A jaw that carries a long paddle tilts about this part, which itself stands still between two walls. From its middle, each wall has a 13 mm hole with a mouth 16.5 mm wide and 1 mm deep on the inside; the mouths' floors are 154.4 mm apart and the outer faces 177.8 mm. An M5 set screw reaches each hole at 82.55 mm from the middle. A bronze sleeve, 100.3 mm long with a 16 mm bore, sits centrally, and two M16 x 1.5 nuts, 5 mm thick, clamp it with about 6 kN. The jaw presses down evenly along the sleeve with 1.5 kN, 2.2 kN at overload. The head works in clean-room air, and 60 are built a year.

Bending in the middle decides the diameter. Each wall takes 750 N, so the moment is 750 x (82.5 - 25) = 43 N m. On 15.96 mm that is 108 MPa, and 158 MPa at overload; the nuts' pull adds about 31 MPa. Annealed 303 yields at about 240 MPa, so it holds even without help from the sleeve. I turn it on centres and passivate it.

The middle 92 mm are plain, to fit the sleeve's bore. M16 x 1.5 threads start 4 mm inside the sleeve's ends, so the nuts can always tighten fully.

The ends step down to 12.96 mm. Their shoulders are 154.3 mm apart, which leaves 0.1 mm of end play in the walls. At 177 mm overall the ends stay inside the outer faces. Grooves 5 mm wide and 0.5 mm deep take the set screws, so any burr stays below the journal and the shaft still draws out.

CAD program (FreeCAD, mm):

```python
"""Pivot shaft."""

import FreeCAD as App
import Part
from FreeCAD import Vector

PLATE = 12.7  # thickness of each wall
END_PLAY = 0.1  # of the shaft between the walls
M16 = 16
THREAD_CHAMFER = 1
LEAD_IN = 0.5
HOUSE_W = 177.8
WALL_Y = (HOUSE_W - PLATE) / 2
SHAFT_L = 177
JOURNAL_D, MOUTH_DEPTH = 13, 1  # the shaft's ends are turned down, and its shoulders seat in the mouths of the walls' holes
GROOVE_W, GROOVE_DEPTH = 5, 0.5  # for the set screws that keep it still
SHAFT_SPAN, SHAFT_PLAIN, FIT = HOUSE_W - 2 * (PLATE - MOUTH_DEPTH) - END_PLAY, 92, 0.04  # shoulders, plain middle and running fit

plain_r = (M16 - FIT) / 2
journal_r = (JOURNAL_D - FIT) / 2
groove_r = JOURNAL_D / 2 - GROOVE_DEPTH

# radius and height along the upper half, from the plain middle to the end
half = [
    (plain_r, SHAFT_PLAIN / 2),
    (M16 / 2, SHAFT_PLAIN / 2),
    (M16 / 2, SHAFT_SPAN / 2 - THREAD_CHAMFER),
    (M16 / 2 - THREAD_CHAMFER, SHAFT_SPAN / 2),
    (journal_r, SHAFT_SPAN / 2),
    (journal_r, WALL_Y - GROOVE_W / 2),
    (groove_r, WALL_Y - GROOVE_W / 2),
    (groove_r, WALL_Y + GROOVE_W / 2),
    (journal_r, WALL_Y + GROOVE_W / 2),
    (journal_r, SHAFT_L / 2 - LEAD_IN),
    (journal_r - LEAD_IN, SHAFT_L / 2),
    (0, SHAFT_L / 2),
]
points = [Vector(r, 0, -z) for r, z in reversed(half)] + [Vector(r, 0, z) for r, z in half]
profile = Part.Face(Part.makePolygon(points + [points[0]]))
shaft = profile.revolve(Vector(0, 0, 0), Vector(0, 0, 1), 360)

result = shaft
Part.show(result)
```
